This cover closes the back of a delivery robot's round base, and the robot charges through it. Measure from the centre axis, with the floor at z = 0 and the rear at +y.

It continues a front cover of radius 243 and 3 mm wall, which ends at y = 0. The top neighbour starts at z 300; keep 40 clear of the floor. Tabs of the front cover, 32 high, fill the space inside radius 240 as far as y 31. M3 threads lie behind them at x ±235.5, y 22, z 118 and 240.

The floor plate, of radius 238.5, lies at z 90 to 95. Casters sweep out to radius 237 below z 90. Two charging strips, 56 × 12, stand at z 109 and 131 with faces at y 241. A receiver looks out through 4 mm beams at x ±7, z 148. A 13 mm round charging socket with a 17 mm flange goes at z 215, on the centre line.

Shoes will kick it. We build 1,200 a year.

A half drum with this many openings suits one ABS moulding, 3 mm thick and drawn along y. The openings for strips, beams and socket all lie along that pull.

The strips get windows of 58 × 14 mm and the beams 6 mm holes, so each has 1 mm of play all round. The socket needs a flat face on a round wall. A shallow recess outside and a pad inside give it one, with the wall still 3 mm thick.

Four M3 screws pass through the front cover's tabs into the posts. Their heads sit on spot faces at x ±241.4, which a slide forms on each side because they lie across the pull. Between the screws, two small lugs a side reach 4 mm behind the front cover's edge and stop the rear cover's own edge from springing outwards. Each lug runs back to y 33, where its inner face leaves the wall at x ±237.8, and opens to ±238.2 at the tip, so that the core draws freely. A lug that ended at y 26 would start from ±238.7, lean inwards to the tip and catch the core by 0.5 mm. Its outer face comes in from x ±241 to ±240 at y 33, as at ±241 it would stand 0.25 mm out of the wall there.

Four upright ribs, 8 mm deep, stiffen the wall. They start above z 100, clear of the casters, and so miss the band where most shoes strike. There the plain 3 mm wall has only the floor plate's edge behind it, 1.5 mm away, and its lower edge can give 3 mm before it meets a caster. At each end a notch 8 mm high cuts through the wall at the plate, as far as y 26, and the corner below it hangs free. Whether this band withstands kicks is still open: kick a first moulding there, and on both of these corners, before the skirt is released.

The model, in CadQuery:

```python
"""Rear skirt."""

import math
import cadquery as cq

SIDES = (1, -1)
UP = (0, 0, 1)
BACK = (0, 1, 0)
CLEAR = {3: 3.4, 4: 4.5, 5: 5.5, 6: 6.6}  # ISO 273 clearance holes

WALL, SEAM, DRAFT = 3, 0.6, 0.7
RIB = 1.6
BASE_R, SKIRT_Z, WAIST_Z = 243, 40, 300
TAB_ZS = (118, 240)
TAB_HOLE_YS = (8, 22)
SEAM_LUG = (4, 33, 2)
SEAM_LUG_ZS = (146, 219)
STRIP, STRIP_ZS, STRIP_PLAY = (56, 12, 5), (131, 109), 1  # the dock's two contacts, in windows of the rear skirt
JACK_Z = 215
JACK_D = 13
JACK_Y = 241.5
JACK_FLANGE_D = 17
PLATE_T = 5
FLOOR_Z = 90
FLOOR_TOP = FLOOR_Z + PLATE_T
SIDE_POST = (15, 40)
SIDE_POST_AT = (228, 15)
TAB_X = SIDE_POST_AT[0] + SIDE_POST[0] / 2
RECEIVER_EYE = (7, 148)
RECEIVER_EYE_D = 4


def peg(point, way, d, length, draft=DRAFT):
    """A drafted round pin, boss or hole: d across at point, growing along way."""
    end_r = d / 2 + length * math.tan(math.radians(draft))
    return cq.Workplane(obj=cq.Solid.makeCone(d / 2, end_r, length, cq.Vector(*point), cq.Vector(*way)))


def rib(point, way, along, length, height):
    """A drafted rib whose free edge lies at point, and whose root lies along way."""
    plane = cq.Plane(origin=point, xDir=along, normal=way)
    return cq.Workplane(plane).rect(length, RIB).extrude(height, taper=-DRAFT)


def bores(x, points, d, depth):
    """Holes of one size from the y-z plane at x, along its normal."""
    return cq.Workplane("YZ", origin=(x, 0, 0)).pushPoints(points).circle(d / 2).extrude(depth)


SKIRT_SEAT_X = BASE_R - 1.6  # spot faces under the rear skirt's screws

drum = (
    cq.Workplane("XY", origin=(0, 0, SKIRT_Z))
    .circle(BASE_R)
    .extrude(WAIST_Z - SEAM - SKIRT_Z)
    .cut(peg((0, JACK_Y, JACK_Z), BACK, JACK_FLANGE_D + 1, 3, 30))
)

room = cq.Workplane("XY").circle(BASE_R - WALL).extrude(WAIST_Z + 10)
for x in (-130, -45, 45, 130):
    edge_y = math.sqrt((BASE_R - WALL) ** 2 - x ** 2) - 8
    room = room.cut(rib((x, edge_y, 198), BACK, UP, 190, 12))
room = room.cut(peg((0, JACK_Y - WALL, JACK_Z), BACK, JACK_FLANGE_D + 5, 3, 30))

inside, (reach, root, thick) = BASE_R - WALL, SEAM_LUG
# they go behind the front skirt's edge; their inner faces open towards the tip, so that the core draws
lugs = (
    cq.Workplane("XY")
    .polyline([
        (inside - 1.8, -reach), (inside - 0.8, -reach), (inside - 0.2, 1),
        (inside + 1, 1), (inside, root), (inside - 2.2, root),
    ])
    .close()
    .extrude(WAIST_Z)
    .mirror("YZ", union=True)
)
lug_heights = cq.Workplane("YZ")
for z in SEAM_LUG_ZS:
    lug_heights = lug_heights.polyline([
        (-reach, z - thick / 2), (root, z - thick / 2 - 0.4),
        (root, z + thick / 2 + 0.4), (-reach, z + thick / 2),
    ]).close()
lugs = lugs.intersect(lug_heights.extrude(BASE_R, both=True))

front = cq.Workplane("XY", origin=(0, SEAM - 2 * BASE_R, 0)).box(
    3 * BASE_R, 2 * BASE_R, WAIST_Z + 10, centered=(True, False, False)
)
skirt = drum.cut(room).cut(front)

# notches at the floor plate
notches = (
    cq.Workplane("YZ")
    .polyline([(0, FLOOR_Z - 1.5), (26, FLOOR_Z - 1), (26, FLOOR_TOP + 1), (0, FLOOR_TOP + 1.5)])
    .close()
    .extrude(BASE_R + 1, both=True)
)
skirt = skirt.cut(notches)

# for the socket, the charging strips and the dock receiver's eyes
back = cq.Workplane("XZ", origin=(0, BASE_R, 0))
socket = back.center(0, JACK_Z).circle((JACK_D + 0.2) / 2).extrude(10)
windows = (
    cq.Workplane("XZ", origin=(0, BASE_R, 0))
    .pushPoints([(0, z) for z in STRIP_ZS])
    .rect(STRIP[0] + 2 * STRIP_PLAY, STRIP[1] + 2 * STRIP_PLAY)
    .extrude(10)
    .edges("|Y")
    .fillet(STRIP_PLAY)
)
eyes = (
    cq.Workplane("XZ", origin=(0, BASE_R, 0))
    .pushPoints([(s * RECEIVER_EYE[0], RECEIVER_EYE[1]) for s in SIDES])
    .circle(RECEIVER_EYE_D / 2 + STRIP_PLAY)
    .extrude(10)
)
skirt = skirt.cut(socket).cut(windows).cut(eyes).union(lugs)

screws = [(TAB_HOLE_YS[1], z) for z in TAB_ZS]
for s in SIDES:
    skirt = skirt.cut(bores(s * TAB_X, screws, CLEAR[3], s * 10))
    skirt = skirt.cut(bores(s * SKIRT_SEAT_X, screws, 7, s * 3))

result = skirt
```
